A 22 x 22 mm radio module gives off 3 W inside a drone's housing and must stay below 85 °C; this part takes its heat through a 20 x 20 mm adhesive pad. A small blower sends about 0.23 l/s of air, at about 54 °C, straight across it from one side to the other, between duct walls 22.8 mm apart and under a roof 8.4 mm above the pad. The number needed is 500,000 a year.

The air runs in one direction, so straight fins suit it, and they can be cut from an extruded comb profile of 6063-T6. Each piece is a 22 mm length, tumbled to take off the burrs and black anodised.

The sink is 8 mm high, which leaves 0.4 mm to the roof, so little air slips over the fins. On a 1.5 mm base stand nine fins of 1 mm, with eight gaps of 1.6 mm between them. The gaps have 8 x (2 x 6.5 + 1.6) x 22 = 2570 mm² of surface.

Air at about 2.5 m/s should carry off roughly 50 W/m²K, or 0.13 W/K. For 3 W that is a rise of 23 K over the air between the fins. That air warms too: 0.23 l/s takes up about 0.25 W/K, so it leaves 12 K hotter and is 6 K hotter on average. The sink then reaches about 54 + 6 + 23 = 83 °C and the pad adds a degree or two, so the module stands at 84 to 85 °C: the part as drawn has no margin.

Before the die is cut, the comb must go to eleven fins of 0.8 mm, with ten gaps of 1.3 mm. These leave the air as much room as now and have 10 x (2 x 6.5 + 1.3) x 22 = 3150 mm² of surface, or 0.16 W/K. The rise over the air falls to 19 K, and the module comes to 80 or 81 °C. That margin is still small and must be measured.

The model, in FreeCAD:

```python
"""Heat sink."""

import FreeCAD as App
import Part
from FreeCAD import Vector

MODULE_SIDE = 22
SINK_BASE, SINK_H, SINK_FINS, FIN_T = 1.5, 8, 9, 1


def sink_outline():
    pitch, left = (MODULE_SIDE - FIN_T) / (SINK_FINS - 1), -MODULE_SIDE / 2
    comb = [(left + k * pitch + dx, z) for k in range(SINK_FINS) for dx, z in ((0, SINK_BASE), (0, SINK_H), (FIN_T, SINK_H), (FIN_T, SINK_BASE))]
    return [(left, 0), (-left, 0), *comb[-2:0:-1]]


points = [Vector(x, -MODULE_SIDE / 2, z) for x, z in sink_outline()]
profile = Part.Face(Part.makePolygon(points + [points[0]]))
sink = profile.extrude(Vector(0, MODULE_SIDE, 0))

result = sink
Part.show(result)
```
